Each of a rail vehicle's eight lane wheels needs a tread on a steel hub rim 92 mm in diameter and 40 mm wide, with the axle 52.5 mm above a flat steel rail. A wheel carries 2.3 kN in steady running and about 5 kN for a moment as its neighbour crosses a rail gap, rolls at up to 1.43 m/s, and passes up to 78 N·m to the rail when only two of the four driven wheels stand on it. The wheels run indoors at 5 to 40 °C inside arches of 112 mm diameter, and 800 treads are needed a year.

Steel on steel would be noisy and grip poorly, so the tread is polyurethane. A hard grade, 95 Shore A, limits how far it flattens under load. The axle height sets the outside diameter at 105 mm, which leaves 6.5 mm of tread on the rim and 3.5 mm to the arch.

The tread uses the rim's full 40 mm. Chamfers of 2 mm keep its edges from tearing at rail ends and leave 36 mm in contact: 2.3 kN / 36 = 64 N/mm in steady running, and about 140 N/mm at a gap. That peak needs an endurance test.

TPU is moulded straight onto the hub's rim, which is first blasted, kept free of paint and coated with a bonding agent for polyurethane. The bond then carries the drive with no groove or key. The rail's pull, 78 N·m / 52.5 mm = 1.5 kN, passes through the bond near the contact patch, not round the whole rim. With a patch estimated at 36 x 12 mm, that is about 3.4 MPa of shear. A sound bond holds about 10 MPa once, but shear returns at every turn: up to 1.7 MPa with all four driven wheels on the rail, and the full 3.4 MPa when only two stand on it. So the endurance test must include the drive.

The model, in CadQuery:

```python
"""Tyre. z runs outward along the axle; z = 0 is the face of the axle's outer bearing, 28 inside the tread's outer face."""

import cadquery as cq

WHEEL_D = 105
WHEEL_WIDTH = 40
RIM_D = 92
WHEEL_SET_IN = 28

HUB_BACK = WHEEL_SET_IN - WHEEL_WIDTH

tread = (
    cq.Workplane("XY", origin=(0, 0, HUB_BACK))
    .circle(WHEEL_D / 2)
    .extrude(WHEEL_WIDTH)
    .faces("<Z or >Z")
    .edges()
    .chamfer(2)
    .cut(cq.Workplane("XY", origin=(0, 0, HUB_BACK)).circle(RIM_D / 2).extrude(WHEEL_WIDTH))
)

result = tread
```
